The side brush of a street sweeper hangs on a head that swings inward when it meets a kerb, and this arm carries the head's upright pivot. From the pivot, rearward and inboard positive, the arm has to hold a round boss of 32 at the origin and an M8 spring post at (48, 42), and to stop a 10 mm post that rises from the head below at (48, −30), so that the head swings 18° inward and no further, with up to 40 N m at the stop. Welded to its top are a link plate over (−23 to 8, 47 to 55) and two actuator lugs over (−52 to −8), at 90 to 98 and 122 to 130 inboard; left and right brushes mirror each other, it works in wet grit, and 400 are needed a year.

All the interfaces lie in one plane, so the arm is flat: 7.94 mm S235, laser cut, tumbled and powder coated after welding. Being flat, it can be turned over, and one piece serves both sides of the machine.

The stop costs no extra part. A curved slot on a radius of 56.6 round the pivot takes the head's post. It is 10.6 wide, and its ends are set 0.3 short of the post's two positions, so that the post's play cancels and the swing is 18°. At 40 N m the post pushes with 40 / 0.0566 = 710 N, or 9 MPa on the slot's end.

The outline is an L. The wide part surrounds the pivot's 32.3 hole, the slot and the tapped hole for the spring's post. A limb 46 wide runs inboard to 134, under the actuator's lugs. The inner corners are rounded to 2 and 10.

The model, in OpenSCAD:

```openscad
/*
Carrier arm, drawn from above for the left brush: x points rearward and y inboard, and the origin is on the brush's axis, 92 ahead of the pivot. The ends of its curved slot stop the head. Swung in, the brush's disc lies within the machine's flank.
*/

$fn = 192;

THICK = 7.94;
BRUSH_Y = 360;
LIFT_Y = 260;
SWING_AT = [92, 0];
SWING_IN = 18;
SWING_BOSS = [32, 6.1, 33.8];
SWING_POST = [140, -30];
SPRING_POST = [140, 42];

reach = SWING_POST - SWING_AT;
out = atan2(reach.y, reach.x);
play = 0.3 / norm(reach) * 180 / PI;
inboard = BRUSH_Y - LIFT_Y + 34;

function unit(v) = v / norm(v);

// Points along an arc, leaving out the first and last few given by skip.
function arc(centre, r, start, turn, skip = 0) =
    let (steps = ceil(abs(turn) / 360 * $fn))
    [for (i = [skip : steps - skip])
        let (angle = start + turn * i / steps)
        centre + r * [cos(angle), sin(angle)]];

// Points of a closed counterclockwise outline with corners (u, v, radius).
function corners(points) =
    let (n = len(points), p = [for (q = points) [q[0], q[1]]])
    [for (k = [0 : n - 1])
        let (
            a = unit(p[k] - p[(k + n - 1) % n]),
            b = unit(p[(k + 1) % n] - p[k]),
            turn = atan2(cross(a, b), a * b),
            hand = sign(turn),
            r = points[k][2],
            tangent = p[k] - a * r * abs(tan(turn / 2)),
            centre = tangent + hand * r * [-a.y, a.x]
        )
        each arc(centre, r, atan2(a.y, a.x) - hand * 90, turn)];

// A slot of width w along an arc of radius r about the origin.
module slot_arc(r, start, end, w) {
    polygon(concat(
        arc([0, 0], r + w / 2, start, end - start, skip = 1),
        arc(r * [cos(end), sin(end)], w / 2, end, 180),
        arc([0, 0], r - w / 2, end, start - end, skip = 1),
        arc(r * [cos(start), sin(start)], w / 2, start + 180, 180)
    ));
}

module arm() {
    linear_extrude(height = THICK, center = true)
        difference() {
            polygon(corners([
                [68, -22, 15], [122, -59, 15], [156, -42, 20],
                [156, 53, 12], [90, 53, 2], [90, inboard, 8],
                [44, inboard, 8], [44, 80, 10], [68, 58, 10]
            ]));
            translate(SWING_AT) circle(d = SWING_BOSS[0] + 0.3);
            translate(SPRING_POST) circle(d = 8);
            translate(SWING_AT)
                slot_arc(norm(reach), out - SWING_IN + play, out - play, 10.6);
        }
}

arm();
```
